This is the finger grip of a clock-winding key, 250 a year, turned by thumb and finger with up to 0.25 N m. It is fixed for good in a brass sleeve of 12 mm outside and 4.2 mm bore, which has a slot 2.1 mm wide and 5 mm deep across its upper end; out of the sleeve a 4 mm stem rises 9 mm, carrying a 5.6 mm spring and a 7 mm clip that must stay free and be fitted from the side. The key is stowed upright with its axis 11 mm from two walls of a box, and may be dropped in at any turn.

The stem, spring and clip stand just where a solid grip would be, so I make the grip a flat frame round them. Its window is 8 mm wide, 0.5 mm clear of the clip on each side, and ends 10 mm above the sleeve, 1 mm over the stem. Being open on both faces, it lets the spring and clip go in sideways. Below it, a 4.6 mm gap straddles the stem, and the two legs fill the sleeve's slot to its full 5 mm depth, where they are soldered.

The wing is 21 mm wide, so with the key upright it clears the walls by 0.45 mm at any turn. Fingers about 16 mm apart push with 16 N each; 7 mm above the sleeve, that bends a 6.5 × 2 mm leg to about 26 MPa. Brass sheet 2 mm thick is ample, cut flat, with 4.5 mm corners for the fingers.

The part in CadQuery (millimetres):

```python
"""Winding wing. Its window holds the stem's spring and clip. It clears the walls at any turn of the upright key.
Drawn flat: y runs up the key's axis from the floor of the sleeve's slot, so the sleeve's upper end is at y = 5."""

import cadquery as cq

WING_T = 2
WING_SEAT = 5


def patch(x0, x1, y0, y1, radius=0):
    plate = cq.Workplane("XY", origin=((x0 + x1) / 2, (y0 + y1) / 2, 0)).box(x1 - x0, y1 - y0, WING_T)
    return plate.edges("|Z").fillet(radius) if radius else plate


result = (
    patch(-10.5, 10.5, 0, 19, 4.5)
    .cut(patch(-4, 4, WING_SEAT - 0.3, WING_SEAT + 10, 0.8))
    .cut(patch(-2.3, 2.3, -1, WING_SEAT))
)
```
